- Fills the space between a spherical bearing's ball and one cheek of the fork round it, in a prosthetic ankle. It also gives an elastic bushing a face to push on.
- Datum: the ball's end face, square to the pin. The cheek is 7.5 mm away.
- The pin is 11.99 mm across. The ball's end face is 15 mm across.
- The bushing has a 15.4 mm bore and a 25.7 mm flange, whose face must be held 6.3 mm from the datum.
- A screw clamps cheeks, ball and spacers with 6 kN; two of these parts and the ball must fill the fork within 0.02 mm.
- The fork is lowered over the finished stack from above, while the bushings push outward by 0.1 mm.
- The bushing rubs on it, greased, at each step.
- Sweat and rain. Two a foot, 1,200 a year.

Two jobs meet here: a stiff spacer near the pin and a wide face for the bushing. One turned piece does both, a sleeve 6.3 mm long with a washer 1.2 mm thick at its end.

The sleeve is 15.5 mm outside and 12.05 mm inside, so it slides on the pin and fills the bushing's bore. After its chamfers about 49 mm² bear on the ball. 6 kN on that is roughly 125 MPa, which stainless 316 carries, and it stands up to sweat.

The washer is 26 mm across and covers the whole flange. Its outer face tapers from 23 mm to the rim, so the fork's cheeks slide over it and press the bushing back.

Sleeve, bore and inner face are turned in one chucking, so they run true. The cheek face is cut last, to length, which is how each pair is matched to its fork.

The model, in OpenSCAD:

```openscad
// Thrust washer. It lies on the bushing at z = 0 and turns on it, greased. Its sleeve is the spacer between cheek and ball: the pair is faced to fill the fork within 0.02.

$fn = 96;

LEAD_IN = 0.5;
SEAT_LEAD = 0.3;
FORK_HALF = 12.5;
BALL_W = 10;
WASHER_D = 26;
WASHER_T = 1.2;
WASHER_FACE_D = 23;
WASHER_BORE = 12.05;
SLEEVE_D = 15.5;
WASHER_Y = FORK_HALF - WASHER_T;
SLEEVE_L = WASHER_Y - BALL_W / 2;

r = WASHER_D / 2;
sleeve = SLEEVE_D / 2;
bore = WASHER_BORE / 2;

module washer() {
    rotate_extrude()
        polygon([
            [bore + SEAT_LEAD, -SLEEVE_L],
            [sleeve - SEAT_LEAD, -SLEEVE_L],
            [sleeve, SEAT_LEAD - SLEEVE_L],
            [sleeve, 0],
            [r, 0],
            [r, WASHER_T - LEAD_IN],
            [WASHER_FACE_D / 2, WASHER_T],
            [bore + LEAD_IN, WASHER_T],
            [bore, WASHER_T - LEAD_IN],
            [bore, SEAT_LEAD - SLEEVE_L]
        ]);
}

washer();
```
